This part holds the drone's flight battery, a 2.5 kg pack that lies flat and is held by two 20 mm hook-and-loop straps. The crew swaps it many times a day.

Datum is the middle of the camera rack, y toward the tail, z = 0 at the top of the supports. At y = 44 there are two clamps, centred on x = ±77.5, 25 mm wide and 13 mm long. Each takes M3 screws from above at 9.5 mm to either side of its centre. At the tail there is one small support, 10 mm wide, with an M2.5 thread at (0, 163), and the pack lies right over it. From y = 100 rearward other fittings stand at the same level, so keep within x = ±59 there. Weight counts, and so does cost. We build 4,000 a year.

Everything the pack touches lies in one plane, so a flat plate does the job. It is routed from 2 mm phenolic laminate, which is light, insulating and cheap, and needs no mould.

In front the plate spreads to 182 mm to reach all four clamp screws, which stand outside the pack. Behind them it is 90 to 103 mm wide, inside the fittings at the tail, and then narrows to its end at y = 188. Four slots of 24 x 7 mm at x = ±35 take the two straps.

The tail screw sits under the pack, so its hole is countersunk and nothing stands proud.

The weakest section is at y = 105, where strap slots and the middle opening leave 34 mm of width. With the pack's 24.5 N spread over the 119 mm between supports, the moment is 24.5 × 119 / 8 = 364 N·mm, which gives 16 MPa. The plate alone would sag a few millimetres, but the stiff pack bridges it.

The model, in FreeCAD:

```python
"""Battery tray. The one screw under the pack is sunk, so that the pack lies flat."""

import math

import FreeCAD as App
import Part
from FreeCAD import Vector

M3_CLEAR = 3.2
M25_CLEAR = 2.8
SUNK_HEAD_D = 5.6
PLATE_T = 2
CLAMP_SCREW_X = 9.5
RACK_X = 77.5
RACK_CROSS_Y = 155
SADDLE_SCREW = 8
TRAY_CLAMP_Y = 44
TRAY_OUTLINE = [(30, 31, 60), (70, 22, 30), (91, 30, 8), (91, 62, 8), (47, 66, 14), (45, 106, 20), (52, 130, 12), (30, 188, 30)]
TRAY_SLOTS, TRAY_SLOT_L, TRAY_SLOT_W = (63, 103, 140), 42, 13
TRAY_STRAPS = [(s * 35, y) for s in (-1, 1) for y in (63, 105)]


def outline(corners):
    """A polygon of (x, y, corner radius)."""
    points = [Vector(x, y, 0) for x, y, _ in corners]
    arcs = []
    for i, (_, _, radius) in enumerate(corners):
        p = points[i]
        to_last = (points[i - 1] - p).normalize()
        to_next = (points(i + 1) if callable(points) else points[(i + 1) % len(points)]) - p
        to_next.normalize()
        half = to_last.getAngle(to_next) / 2
        inward = (to_last + to_next).normalize()
        setback = radius / math.tan(half)
        middle = p + inward * (radius / math.sin(half) - radius)
        arcs.append((p + to_last * setback, middle, p + to_next * setback))
    edges = []
    for i, (start, middle, end) in enumerate(arcs):
        edges.append(Part.Arc(start, middle, end).toShape())
        edges.append(Part.LineSegment(end, arcs[(i + 1) % len(arcs)][0]).toShape())
    return Part.Face(Part.Wire(edges))


def both_sides(corners):
    """The corners and their mirror images across x = 0."""
    return [*corners, *[(-c[0], *c[1:]) for c in reversed(corners)]]


def rounded_rectangle(x, y, length, width, radius):
    """A rectangle centred on (x, y), with rounded corners."""
    return outline([(x + sx * length / 2, y + sy * width / 2, radius)
                    for sx, sy in ((-1, -1), (1, -1), (1, 1), (-1, 1))])


def slot(x, y, length, width):
    """A slot along y, centred on (x, y), with its overall length."""
    r = width / 2
    h = length / 2 - r
    return Part.Face(Part.Wire([
        Part.LineSegment(Vector(x + r, y - h, 0), Vector(x + r, y + h, 0)).toShape(),
        Part.Arc(Vector(x + r, y + h, 0), Vector(x, y + h + r, 0), Vector(x - r, y + h, 0)).toShape(),
        Part.LineSegment(Vector(x - r, y + h, 0), Vector(x - r, y - h, 0)).toShape(),
        Part.Arc(Vector(x - r, y - h, 0), Vector(x, y - h - r, 0), Vector(x + r, y - h, 0)).toShape(),
    ]))


TRAY_SCREWS = [(s * RACK_X + x, TRAY_CLAMP_Y) for s in (1, -1) for x in (-CLAMP_SCREW_X, CLAMP_SCREW_X)]
TRAY_TAIL_SCREW = (0, RACK_CROSS_Y + SADDLE_SCREW)
countersunk = True

tray = outline(both_sides(TRAY_OUTLINE)).extrude(Vector(0, 0, PLATE_T))

openings = [rounded_rectangle(0, y, TRAY_SLOT_L, TRAY_SLOT_W, 4) for y in TRAY_SLOTS]
openings += [slot(x, y, 24, 7) for x, y in TRAY_STRAPS]
openings += [slot(x, RACK_CROSS_Y + 14, 12, 5) for x in (-7, 7)]
for opening in openings:
    tray = tray.cut(opening.extrude(Vector(0, 0, PLATE_T)))

for x, y in TRAY_SCREWS:
    tray = tray.cut(Part.makeCylinder(M3_CLEAR / 2, PLATE_T + 2, Vector(x, y, -1)))

if countersunk:
    sink = (SUNK_HEAD_D - M25_CLEAR) / 2  # 90 degree head
    tray = tray.cut(Part.makeCylinder(M25_CLEAR / 2, PLATE_T + 2, Vector(*TRAY_TAIL_SCREW, -1)))
    tray = tray.cut(Part.makeCone(M25_CLEAR / 2, SUNK_HEAD_D / 2, sink, Vector(*TRAY_TAIL_SCREW, PLATE_T - sink)))

result = tray
Part.show(result)
```
